A gear is needed to carry drive between two wheel axles of a sewer crawler without changing their speed or direction.

- Both neighbours: 45 teeth, module 1, 20 degrees, centred 45.5 mm to either side, toothed from z = 0.5 to 6 (z = 0 is the room's inner wall)
- It runs on a ball bearing, 6 x 15 x 5, between z = 1 and z = 6, on a fixed pin. The pin's 8.5 mm collar lies under the bearing's inner ring.
- Walls: z = 0 and z = 6.5, and a radius of 24.4 mm round the gear's axis
- Peak torque at a neighbour: 5 N m, in both directions
- Grease-packed, closed room
- 800 pieces a year

Two gears at 45.5 mm with module 1 need 91 teeth together, so this one has 46. Its tips reach a radius of 24 mm, 0.4 mm inside the wall.

Each mesh carries 5 / 0.0225 = 222 N. Both forces push the same way, so the bearing takes 444 N. Every tooth is also loaded on both flanks in each turn. That asks for a hard case on a tough core: 16MnCr5, turned, hobbed and case-hardened.

The bearing's seat is ground after hardening, to 0.012 mm under the outer ring, which is pressed in. The gear is 5.5 mm wide and the bearing 5 mm. The last 0.5 mm forms a lip with a 13.5 mm hole, which stops the outer ring and stays clear of the inner ring and the pin's collar. The body is solid from bearing to teeth.

A grinding wheel can't finish a sharp corner between seat and lip, and the outer ring could jam there before it reaches the lip. So the seat has a relief groove next to the lip, 1 mm wide and 15.4 mm in diameter, turned before hardening. With the 0.4 mm lead-in at the mouth, that leaves 3.6 mm of ground seat round the outer ring.

CAD program (FreeCAD, mm):

```python
"""Idler. z = 0 is its inner face, which lies 0.5 mm from the room's inner wall; the bearing goes in from the other face."""

import math
import FreeCAD as App
import Part
from FreeCAD import Vector

LEAD = 0.4
GROUND_TIGHT = 0.012
MODULE = 1
BACKLASH = 0.08
IDLER_TEETH = 46
GEAR_W = 5.5
BEARING_W = 5
IDLER_BEARING = (6, 15, BEARING_W)
IDLER_LIP = 13.5
RELIEF_D, RELIEF_W = 15.4, 1  # groove next to the lip, where the grinding wheel runs out
SIDES = (-1, 1)  # the two flanks of a tooth


def polar(r, degrees):
    return Vector(r * math.cos(math.radians(degrees)), r * math.sin(math.radians(degrees)), 0)


def tan(degrees):
    return math.tan(math.radians(degrees))


def spline(points):
    curve = Part.BSplineCurve()
    curve.interpolate(points)
    return curve.toShape()


def half_section(*steps):
    """The face to revolve about z, from (diameter, z)."""
    points = [Vector(d / 2, 0, z) for d, z in steps]
    return Part.Face(Part.makePolygon(points + points[:1]))


def gear_outline(teeth, module=MODULE):
    """Involute teeth of 20 degrees, one of them on +x."""
    pitch = teeth * module / 2
    base, root, tip = pitch * math.cos(math.radians(20)), pitch - 1.25 * MODULE, pitch + MODULE

    def half(r):
        angle = math.acos(min(base / r, 1))
        return math.degrees((math.pi * module - 2 * BACKLASH) / 4 / pitch + tan(20) - math.radians(20) - math.tan(angle) + angle)

    radii = [root + (tip - root) * k / 4 for k in range(5)]
    edges = []
    for k in range(teeth):
        at, step = k * 360 / teeth, 360 / teeth
        rise, fall = [[polar(r, at + s * half(r)) for r in radii] for s in SIDES]
        edges += [spline(rise), Part.makeLine(rise[-1], fall[-1]), spline(fall[::-1]),
                  Part.makeLine(fall[0], polar(root, at + step - half(root)))]
    return Part.Face(Part.Wire(edges))


gear = gear_outline(IDLER_TEETH).extrude(Vector(0, 0, GEAR_W))

seat_d = IDLER_BEARING[1] - GROUND_TIGHT
lip_z = GEAR_W - BEARING_W
relief_z = lip_z + RELIEF_W
bore = half_section(
    (0, 0),
    (IDLER_LIP, 0),
    (IDLER_LIP, lip_z),
    (RELIEF_D, lip_z),
    (RELIEF_D, relief_z),
    (seat_d, relief_z),
    (seat_d, GEAR_W - LEAD),
    (seat_d + 2 * LEAD, GEAR_W),
    (0, GEAR_W),
).revolve(Vector(0, 0, 0), Vector(0, 0, 1), 360)

result = gear.cut(bore)
Part.show(result)
```
